Design the water pan for the heated bath of a rotary evaporator; 1,500 a year. It holds 3 litres with at least 10 mm to spare below the brim, at up to 99 °C.

Datum: bath centre, on the case's top face; x right, y rear, in mm. The pan hangs by its edge in an opening 212 × 182 with 44 corner radii. A rim covers that edge, with a recess 235 × 205 and 55.5 corner radii. The base of the machine lies 154 below, and the heater with its terminals and leads needs 48 of that.

- Heater: flat 1,000 W plate, 130 across, pressed centrally against the underside by four studs on a 48 radius
- Earth stud under the floor: −70, 50
- Temperature probe: M8, through the rear wall at x 0, 80 down
- Drain fitting, welded underneath with a 6 mm inlet: 68, −47

Users wipe it out after draining.

Hot water and a plate heater call for a seamless, corrosion-resistant vessel with a flat floor. I draw it from 1 mm stainless steel 304 and coat the inside with PTFE so that it wipes clean.

It measures 204 × 174 × 104 mm outside. Three litres stand about 90 mm deep, which leaves some 14 mm to the brim. Each 40 mm corner draws like a quarter of an 80 mm cup 104 mm deep. That is 1.3 diameters, too much for a single draw, so there are two.

The 12 mm floor radius leaves 174 − 24 = 150 mm of flat across the pan, enough for the 130 mm plate. The heat flow is 1,000 W / 133 cm² = 7.5 W/cm², and 1 mm of steel costs only 75,000 × 0.001 / 15 = 5 K.

A 15 mm flange rests on the case, and its 4 mm root radius just fits the opening. The 8.5 mm probe hole and 6 mm drain hole are pierced after drawing, which would otherwise distort them.

CAD program (OpenSCAD, mm):

```openscad
// Pan.

$fn = 144;
eps = 0.01;

PAN = [204, 174, 40];
PAN_T = 1;
PAN_DEPTH = 104;
PAN_R = 12;
PAN_LIP_R = 4;
PAN_FLANGE = 15;
PROBE_Z = -80;
PROBE_HOLE = 8.5;
DRAIN_AT = [68, -47];
DRAIN_BORE = 6;

ARC_STEPS = 16;
CORNER_X = PAN[0] / 2 - PAN[2];
CORNER_Y = PAN[1] / 2 - PAN[2];

function arc(centre, r, from, to) =
    [for (i = [0:ARC_STEPS])
        let (a = from + (to - from) * i / ARC_STEPS)
        centre + r * [cos(a), sin(a)]];

// Half section of the form, measured outwards from a corner's axis.
function half_section(grow) =
    let (
        wall = PAN[2] + grow,
        bottom = -grow - PAN_DEPTH,
        r = PAN_R + grow,
        lip = PAN_LIP_R - grow,
        flange = PAN[2] + 2 * PAN_FLANGE
    )
    concat(
        [[0, bottom]],
        arc([wall - r, bottom + r], r, -90, 0),
        arc([wall + lip, -grow - lip], lip, 180, 90),
        [[flange, -grow], [flange, 20 - grow], [0, 20 - grow]]
    );

module full_section(grow, x) {
    half = half_section(grow);
    polygon(concat(
        [for (p = half) [x + p[0], p[1]]],
        [for (i = [len(half) - 1:-1:0]) [-x - half[i][0], half[i][1]]]
    ));
}

module oblong(size, grow = 0) {
    offset(r = size[2] + grow)
        square([size[0] - 2 * size[2], size[1] - 2 * size[2]], center = true);
}

// The outside of the drawn pan, grown by `grow`, down from the flange's underside.
module pan_form(grow) {
    rotate([90, 0, 0])
        linear_extrude(2 * CORNER_Y, center = true)
            full_section(grow, CORNER_X);
    rotate([90, 0, 90])
        linear_extrude(2 * CORNER_X, center = true)
            full_section(grow, CORNER_Y);
    for (x = [-CORNER_X, CORNER_X], y = [-CORNER_Y, CORNER_Y])
        translate([x, y, 0])
            rotate_extrude()
                polygon(half_section(grow));
}

module pan() {
    difference() {
        intersection() {
            difference() {
                pan_form(0);
                pan_form(-PAN_T);
            }
            translate([0, 0, PAN_T - 2 * PAN_DEPTH])
                linear_extrude(2 * PAN_DEPTH + eps)
                    oblong(PAN, PAN_FLANGE);
        }

        // probe hole in the back wall
        translate([0, PAN[1] / 2 + 0.5, PROBE_Z])
            rotate([90, 0, 0])
                cylinder(d = PROBE_HOLE, h = PAN_T + 1);

        // drain hole in the floor
        translate([DRAIN_AT[0], DRAIN_AT[1], -PAN_DEPTH - 0.5])
            cylinder(d = DRAIN_BORE, h = PAN_T + 1);
    }
}

pan();
```
